Mounted on the side of a stage's base, this housing protects a sensor board and lets a moving flag in; measure along the travel and up from the middle sensor, and outward from the base's side. Two M2.5 threads in the base lie at -20 and +20, 10 below, the base's side ends 3 below, and above that the flag's 0.5 mm strip moves along the side, with a tab 4 mm wide and 0.5 thick that reaches 4.9 mm out and travels 18.3 mm each way at height 0. The board is 48 x 12 x 1 mm, from -27 to 21 and from -7 to 5, with its inner face 6.7 mm out and 2.2 mm holes for M2 screws at -8.85 and +8.85, 4 below; on that face stand three sensors, 4 mm long, 5 wide and 4 high, at -17.7, 0 and +17.7, and a cable socket 2.9 high near the end at -27; a 4.5 mm cable enters through an M8 x 1 gland, 11 mm across flats, the board must be reachable with the case in place, and 600 are made a year.

Service decides which way it opens. The case is shut toward the guide and pocketed from outside, so the lid comes off while case and board, and with them the home position, stay put. A board that was taken out can return up to 0.2 mm off, the play of its holes round the screws, so home is then checked.

The flag enters through a slit 41.6 x 1.5 mm, 1 mm longer than its travel and width need. Above the base's edge the inner face is cut back 1 mm, which leaves the flag's strip 0.5 mm clear.

Posts 5 mm wide carry the board at its two screws, with deeper bays between them for the sensors.

Most of the case is 10 mm thick, but the gland's wall is 12.5 mm. The gland's axis must lie 6.5 mm out for its 6.35 mm hexagon corners to clear the base, and an 8 mm thread there would break through 10 mm. That wall is 5 mm long to hold the thread.

Milled 6061-T6 gives thin walls and a sound thread without a casting tool at 600 a year.

CAD program (build123d, mm):

```python
"""Sensor case. X runs along the travel and Y up, both from the middle sensor. Z = 0 is the base's side and Z points toward the base, so outward is -Z."""

import math
from functools import cache
from build123d import *

STROKE = 30
OVERTRAVEL = 1.5  # from each end of the stroke until the buffer meets its stop
BUFFER_GIVE = 1.2  # everything that moves has room for so much more
HALF_RUN = STROKE / 2 + OVERTRAVEL
PITCH = {2: 0.4, 2.5: 0.45, 3: 0.5, 4: 0.7, 5: 0.5, 8: 1}  # M5 and M8 are fine threads
CLEAR = {2: 2.4, 2.5: 2.9, 3: 3.4, 4: 4.5}
MOUTH = 0.3  # how far a tapped hole's chamfer stands outside its thread
POINT_ANGLE = 140
BASE_X1 = 35
BASE_H = 10
POCKET_R = 2.5  # corners of milled pockets
FLAG_TAB = 4
FLAG_SET = 0.6  # its slots let it be set so far each way, until both limits lie evenly about the stroke
SENSOR_X, SENSOR_Z = 11, 13
LIMIT_MARGIN = 0.7  # each limit trips so far outside the stroke, and stays tripped however far the buffer gives
LIMIT_X = STROKE / 2 + LIMIT_MARGIN + FLAG_TAB / 2
BOARD_X1 = 21
BOARD_Y0 = -7
BOARD_Y1 = 5
BOARD_HOLES = [(way * LIMIT_X / 2, -4) for way in (-1, 1)]
CASE_X0, CASE_X1, CASE_Y0, CASE_Y1, CASE_T = -38, BASE_X1 - SENSOR_X, -12.5, 7, 10
CASE_WALL, CASE_SEAT, CASE_RELIEF, CASE_CHAMFER = 1.2, 6.7, 1, 3
GLAND_WALL, GLAND_WALL_T = 5, 12.5
SLIT_L, SLIT_W = 2 * (HALF_RUN + BUFFER_GIVE + FLAG_SET) + FLAG_TAB + 1, 1.5
BOARD_GAP, POST_W, BAY_L, BAY_W = 0.3, 5, 8, 9
CASE_SCREW_PITCH = 40
CASE_SCREW_Z = 3
LID_SCREW_PITCH, LID_SCREW_Y, M2_THREAD = 26, -9.8, 4  # the thread also holds for the board's screws
GLAND_Y, GLAND_Z, GLAND_THREAD = -6, -6.5, 8  # the hexagon's corners clear the base at any angle
DOWN = (0, 0, -1)
FORE = (1, 0, 0)
AFT = (-1, 0, 0)
FAR = (0, 1, 0)
SIDES = (-1, 1)


def pair(pitch):
    return [side * pitch / 2 for side in SIDES]


def facing(way, points):
    """Places on a face that looks that way."""
    return [Location(Plane(point, x_dir=FAR if way[0] else FORE, z_dir=way)) for point in points]


LID_HOLES = [(x, LID_SCREW_Y) for x in pair(LID_SCREW_PITCH)]
ROOM_X0, ROOM_X1, ROOM_Y0, ROOM_Y1 = CASE_X0 + GLAND_WALL, BOARD_X1 + BOARD_GAP, BOARD_Y0 - BOARD_GAP, BOARD_Y1 + BOARD_GAP
POST_EDGES = [ROOM_X0, *(x + half for x, _ in BOARD_HOLES for half in pair(POST_W)), ROOM_X1]
ROOM_FLOOR = CASE_RELIEF + CASE_WALL
CASE_POCKETS = [  # x0, y0, x1, y1, floor: the board's room, three bays between its posts, the flag's way over them, and the cable bay
    (ROOM_X0, ROOM_Y0, ROOM_X1, ROOM_Y1, CASE_SEAT),
    *[(x0, ROOM_Y0, x1, ROOM_Y1, ROOM_FLOOR) for x0, x1 in zip(POST_EDGES[::2], POST_EDGES[1::2])],
    (ROOM_X0, BOARD_HOLES[0][1] + POST_W / 2, ROOM_X1, ROOM_Y1, ROOM_FLOOR),
    (ROOM_X0, GLAND_Y - BAY_W / 2, ROOM_X0 + BAY_L, GLAND_Y + BAY_W / 2, ROOM_FLOOR),
]


def tap_drill(size):
    return round(size - PITCH[size], 2)


def drill_depth(size, thread):
    """Full diameter of a blind tap hole: two pitches past its thread."""
    return thread + 2 * PITCH[size]


def point_length(d):
    return d / 2 / math.tan(math.radians(POINT_ANGLE / 2))


def turned(profile):
    """A solid of revolution about Z, from (radius, z) points."""
    with BuildPart() as solid:
        with BuildSketch(Plane.XZ):
            with BuildLine():
                Polyline(profile, close=True)
            make_face()
        revolve(axis=Axis.Z)
    return solid.part


@cache
def tapped(size, thread, through=False):
    """The room of a chamfered tapped hole, from z = 0 down."""
    r, core, deep = size / 2, tap_drill(size), drill_depth(size, thread)
    end = [(0, -thread)] if through else [(core / 2, -thread), (core / 2, -deep), (0, -deep - point_length(core))]
    return turned([(0, 0), (r + MOUTH, 0), (r, -MOUTH), (r, -thread), *end])


length, height = CASE_X1 - CASE_X0, CASE_Y1 - CASE_Y0
with BuildPart() as case:
    with Locations((CASE_X0, CASE_Y0, -GLAND_WALL_T)):
        Box(length, height, GLAND_WALL_T, align=Align.MIN)
    chamfer(case.edges().filter_by(Axis.X).group_by(Axis.Y)[-1].sort_by(Axis.Z)[0], CASE_CHAMFER)
    # Seat of the lid, beyond the gland's wall
    with Locations((ROOM_X0, CASE_Y0, -GLAND_WALL_T)):
        Box(length, height, GLAND_WALL_T - CASE_T, align=Align.MIN, mode=Mode.SUBTRACT)
    # Above the base's side it stands back from table and flag
    with Locations((CASE_X0, BASE_H - SENSOR_Z, -CASE_RELIEF)):
        Box(length, height, CASE_RELIEF, align=Align.MIN, mode=Mode.SUBTRACT)
    for x0, y0, x1, y1, floor in CASE_POCKETS:
        with BuildSketch(Plane.XY.offset(-floor)):
            with Locations((x0, y0)):
                RectangleRounded(x1 - x0, y1 - y0, POCKET_R, align=Align.MIN)
        extrude(amount=floor - CASE_T, mode=Mode.SUBTRACT)
    with BuildSketch():
        SlotOverall(SLIT_L, SLIT_W)
    extrude(amount=-ROOM_FLOOR, mode=Mode.SUBTRACT)
    # Screws of the board, the lid and the case; the gland
    with Locations(facing(DOWN, [(x, y, -CASE_SEAT) for x, y in BOARD_HOLES] + [(x, y, -CASE_T) for x, y in LID_HOLES])):
        add(tapped(2, M2_THREAD), mode=Mode.SUBTRACT)
    with Locations([(x, CASE_SCREW_Z - SENSOR_Z) for x in pair(CASE_SCREW_PITCH)]):
        Hole(CLEAR[2.5] / 2)
    with Locations(facing(AFT, [(CASE_X0, GLAND_Y, GLAND_Z)])):
        add(tapped(GLAND_THREAD, GLAND_WALL + POCKET_R, through=True), mode=Mode.SUBTRACT)

result = case.part
```
